Design the back disc of a fan wheel, which joins the blades to the hub. The wheel runs at 2800 rpm in a cleanroom air shower and starts 1.2 million times.

The hub has a boss of 26 mm diameter, a flange of 54 mm that the disc seats on, and four holes for 4 mm rivets at radius 19 mm. Forty blades of 0.91 mm stainless 304 stand parallel to the axis. In section each starts at radius 100.5 mm, runs 10 mm at 125 degrees to the outward radius, then 8 mm turned 80 degrees further, the corner between rounded to 6 mm inside.

Each blade pulls outward with 110 N. A middle ring and a front disc share this, so about 3/16 falls on yours. Peak torque is 4.1 N m. The finished wheel passes through a hole of 208 mm. We need 600 a year.

Blades only 15.8 mm apart leave no room for a torch between them. So the disc has a slot in the shape of each blade's section, 0.15 mm larger all round. The blades stand in the slots, which set their angle and spacing, and are welded from outside.

The disc is 206 mm in diameter. It passes the 208 mm hole and keeps about 2.3 mm of metal outside the slots. The bore of 26.2 mm centres it on the hub's boss, and four holes of 4.2 mm take the rivets. At the peak torque each rivet carries 4.1 N m / (4 x 0.019 m) = 54 N.

It is laser cut from 1.21 mm stainless 304, which welds well to the blades. Its own spin loads it little: 7900 kg/m3 x (30.2 m/s)² = 7 MPa at the rim. Each blade adds about 21 N. Welding pulls the wheel slightly out of true, so it is balanced afterwards.

The model, in FreeCAD:

```python
"""Wheel plate."""

import math
import FreeCAD as App
import Part
from FreeCAD import Vector

THIN = 0.91
SKIN = 1.21
WHEEL_D = 206
BLADES = 40
BLADE_TIP, BLADE_SET, BLADE_BEND, BLADE_R, BLADE_LEGS, BLADE_PLAY = 100.5, 125, 80, 6, (10, 8), 0.15
HUB_D = 26
HUB_RIVET_R = 19
HUB_RIVET_HOLE = 4.1

Z = Vector(0, 0, 1)


def holes(shape, spots, d, reach=5):
    """Round holes at the spots of the XY plane, as deep as the reach to each side of it."""
    return shape.cut([Part.makeCylinder(d / 2, 2 * reach, Vector(x, y, -reach)) for x, y in spots])


def on_circle(radius, count, start=0):
    return [(radius * math.cos(a), radius * math.sin(a)) for a in (math.radians(start + 360 * k / count) for k in range(count))]


HUB_RIVETS = on_circle(HUB_RIVET_R, 4, 45)
BLADE_PLACES = [
    App.Placement(Vector(0, 0, 0), App.Rotation(Z, 360 * k / BLADES))
    * App.Placement(Vector(BLADE_TIP, 0, 0), App.Rotation(Z, BLADE_SET))
    for k in range(BLADES)
]


def blade_section(play=0):
    """Forward-curved; from the tip along +x, and round to the root. The play is added all round."""
    bend = math.radians(BLADE_BEND)
    knee = Vector(BLADE_LEGS[0], 0, 0)
    way = Vector(math.cos(bend), math.sin(bend), 0)
    lefts = [Vector(-math.sin(a), math.cos(a), 0) for a in (0, bend / 2, bend)]
    tip = Vector(-play, 0, 0)
    root = knee + way * (BLADE_LEGS[1] + play)
    reach = BLADE_R + THIN
    centre = knee + lefts[1] * (reach / math.cos(bend / 2))

    low, high = -play, THIN + play
    outer = [centre + left * (low - reach) for left in lefts]
    inner = [centre + left * (high - reach) for left in reversed(lefts)]
    tip_low, tip_high = tip + lefts[0] * low, tip + lefts[0] * high
    root_low, root_high = root + lefts[2] * low, root + lefts[2] * high
    edges = [
        Part.LineSegment(tip_low, outer[0]),
        Part.Arc(*outer),
        Part.LineSegment(outer[2], root_low),
        Part.LineSegment(root_low, root_high),
        Part.LineSegment(root_high, inner[0]),
        Part.Arc(*inner),
        Part.LineSegment(inner[2], tip_high),
        Part.LineSegment(tip_high, tip_low),
    ]
    return Part.Face(Part.Wire([edge.toShape() for edge in edges]))


def wheel_disc(bore):
    """The blades stand in its slots and are welded from outside."""
    slot = blade_section(BLADE_PLAY).translated(Vector(0, 0, -1)).extrude(Vector(0, 0, SKIN + 2))
    disc = Part.makeCylinder(WHEEL_D / 2, SKIN)
    disc = disc.cut(Part.makeCylinder(bore / 2, SKIN + 2, Vector(0, 0, -1)))
    return disc.cut([slot.transformed(place.toMatrix()) for place in BLADE_PLACES])


disc = wheel_disc(HUB_D + 0.2)
plate = holes(disc, HUB_RIVETS, HUB_RIVET_HOLE + 0.1)

result = plate
Part.show(result)
```
